- Carries the lower die of a coin cell press on top of the ram, and comes off for service.
- Datum: the ram's flat top face, z = 0.
- Ram: spigot 28.96 across down to z = -13.5, then widening to 32. A fixed cap and the wiper in it end at z = -17.5 when the ram is down. The fixed block round them, open 56 across, has its top face at z = -16.
- Die: an anvil with a foot 35.96 across stands at z = 14.5. A ring nut with an M40 x 1.5 thread, 9.5 long, closes the die; its 46 mm shoulder seats at z = 39.5.
- Two columns leave a radius of 47 free.
- 19.6 kN straight down from anvil to ram; hardly any pull upward.
- Spilt electrolyte, wiped off.
- Make 300 a year.

This is a coupling with a socket at each end, loaded only in compression. Electrolyte reaches it, so I turn it from 304 and passivate it.

The lower socket is 29 across and 14.5 deep, with a 1.5 mm mouth chamfer that clears the widening ram. It stops 3 mm above the cap's wiper, and the foot's rim 1.5 mm above the block. The upper bore is 36 across, for 0.04 of play on the anvil's foot, and 25 deep from the nut's seat. Between them stays a solid web 14.5 thick; sheared round the ram's edge it would see only about 15 MPa.

The M40 x 1.5 thread ends in a relief groove, so the tool can run out. The body is 46 across, flush with the nut, and the foot is 60.

As hardly anything pulls upward, four radial M4 set screws in the foot, 5 mm above its lower face, are enough to hold it, and it lifts off when they are slackened.

The model, in build123d:

```python
"""Lower holder. Here z = 0 is the foot's lower face, 14.5 below the ram's top face."""

from build123d import *

LOOSE = 0.5  # between faces that must not touch
EDGE = 0.5
MOUTH = 1.5
FINE = 1.5
OVERRUN = 3
CYL_Z = 22
CYL_FLOOR = 8
RAM_L = 104.5
RAM_TOP_D = 29
SPRING_SEAT_T = 2.5
FLOOR_Z = CYL_Z + CYL_FLOOR
RAM_Z = FLOOR_Z + SPRING_SEAT_T
HOLDER_Z, FOOT_D, BODY_D = 122.5, 60, 46
LOWER_FOOT_H, LOWER_CONE_H, LOWER_H = 15.5, 22, 54
HOLDER_SCREW = 4
HOLDER_SCREW_Z = 5
HOLDER_SCREW_MOUTH = 5
HOLDER_SCREWS = 4
DIE_THREAD, DIE_THREAD_L, DIE_BORE, DIE_BORE_L = 40, 9.5, 36, 25
UP = (0, 0, 1)


def outline(points, at=(0, 0, 0), way=UP):
    corners = [Vector(p[0] / 2, p[1]) for p in points]
    path = []
    for k, (point, corner) in enumerate(zip(points, corners)):
        beside = corners[k - 1], corners[(k + 1) % len(corners)]
        path += [corner + (other - corner).normalized() * point[2] for other in beside] if len(point) > 2 else [corner]
    frame = Plane(origin=at, z_dir=way)
    with BuildSketch(Plane(origin=at, x_dir=frame.x_dir, z_dir=-frame.y_dir)) as half:
        Polygon(*path, align=None)
    return half.sketch


def thread_relief(d, end):
    """The groove under a fine inside thread that is cut from above."""
    return [(d, end), *step(d + LOOSE, end, end - 2 * FINE)]


def step(d, start, end):
    return [(d, start), (d, end)]


socket, threaded = RAM_Z + RAM_L - HOLDER_Z, LOWER_H - DIE_THREAD_L + FINE
with BuildPart() as holder:
    revolve(outline([(0, socket), (RAM_TOP_D, socket), (RAM_TOP_D, 0, MOUTH), (FOOT_D, 0, EDGE), (FOOT_D, LOWER_FOOT_H), (BODY_D, LOWER_CONE_H), (BODY_D, LOWER_H, EDGE),
                     (DIE_THREAD, LOWER_H), *thread_relief(DIE_THREAD, threaded),
                     *step(DIE_BORE, threaded - 2 * FINE, LOWER_H - DIE_BORE_L), (0, LOWER_H - DIE_BORE_L)]), Axis.Z)
    with Locations((0, 0, HOLDER_SCREW_Z)), PolarLocations(FOOT_D / 2, HOLDER_SCREWS), Locations(Rot(0, 90, 0)):
        CounterSinkHole(HOLDER_SCREW / 2, HOLDER_SCREW_MOUTH / 2, (FOOT_D - RAM_TOP_D + OVERRUN) / 2, counter_sink_angle=90)

result = holder.part
```
